The leads of a survey drone's two side arms leave a conductive carbon tube, 16 mm outside and 14 mm inside, through a round-ended slot in its top, 62 mm long and 11 mm wide, and this part must keep them off the cut edges while the rotors shake the tube at up to 102 Hz. Measured from the tube's axis at the middle of the slot, a circuit board lies 11 mm above, and tube clamps begin 37 mm away along the tube to each side. Four leads of 2.4 mm and two of 1.4 mm pass through, as must a plug 10.2 x 5.2 mm in section, and we need 200 a year.

The liner has to insulate, follow a round tube and leave as much of the slot open as it can. PA12 printed from powder does this without a mould, which 200 small pieces would hardly repay.

- The opening is 60 x 9 mm, so the plug passes with its long side along the slot.
- The skirt measures 61.6 x 10.6 mm outside, with 0.2 mm of play to the slot all round. It reaches 0.8 mm past the tube's inner wall, so no carbon edge is exposed. The play allows for a powder print, which can come out about 0.3 mm over size: the skirt may then measure 61.9 mm and still enters the 62 mm slot. With only 0.05 mm of play it could measure 62.2 mm and jam. The opening leaves the skirt 0.8 mm thick, which can still be printed.
- A saddle flange, 67 x 14 mm and 1.15 mm thick, rests on the tube and gives the adhesive an area. Its top stays 1.8 mm below the board and its ends 3.5 mm short of the clamps.
- Both lips of the opening are rounded to 0.6 mm, because the leads turn and rub there.

CAD program (build123d, mm):

```python
"""Slot liner. Bonded into the side tube's slot, so that the leads touch only rounded nylon where they turn into the conductive carbon."""

from build123d import *

TUBE_D, TUBE_BORE = 16, 14
WIRE_SLOT = (62, 11)  # in the top of the side tube
LINER_WAY, LINER_FLANGE, LINER_T = (60, 9), (67, 14), 1.2  # a nylon liner covers the slot's cut edges; an XT30 plug passes it
LINER_PLAY, LINER_SKIRT, LINER_FOOT, LINER_ROUND = 0.05, 0.8, 3.6, 0.6  # its skirt reaches past the tube's inner wall
LINER_SLOT_PLAY = 0.2  # round the skirt; a powder print can come out 0.3 over size

r = TUBE_D / 2
with BuildPart() as liner:
    with BuildSketch(Plane.XY.offset(LINER_FOOT)):
        SlotOverall(*LINER_FLANGE)
    extrude(amount=r)
    Cylinder(r + LINER_PLAY, 2 * LINER_FLANGE[0], rotation=(0, 90, 0), mode=Mode.SUBTRACT)
    with BuildSketch(Plane.XY.offset(LINER_FOOT)):
        SlotOverall(*[size - 2 * LINER_SLOT_PLAY for size in WIRE_SLOT])
    extrude(amount=r)
    with BuildSketch(Plane.YZ):
        Circle(r + LINER_T)
        Circle(TUBE_BORE / 2 - LINER_SKIRT, mode=Mode.SUBTRACT)
    extrude(amount=LINER_FLANGE[0], both=True, mode=Mode.INTERSECT)
    with BuildSketch():
        SlotOverall(*LINER_WAY)
    extrude(amount=TUBE_D, mode=Mode.SUBTRACT)
    fillet([edge for edge in liner.edges(Select.NEW) if edge.bounding_box().size.X > 1], LINER_ROUND)

result = liner.part
```
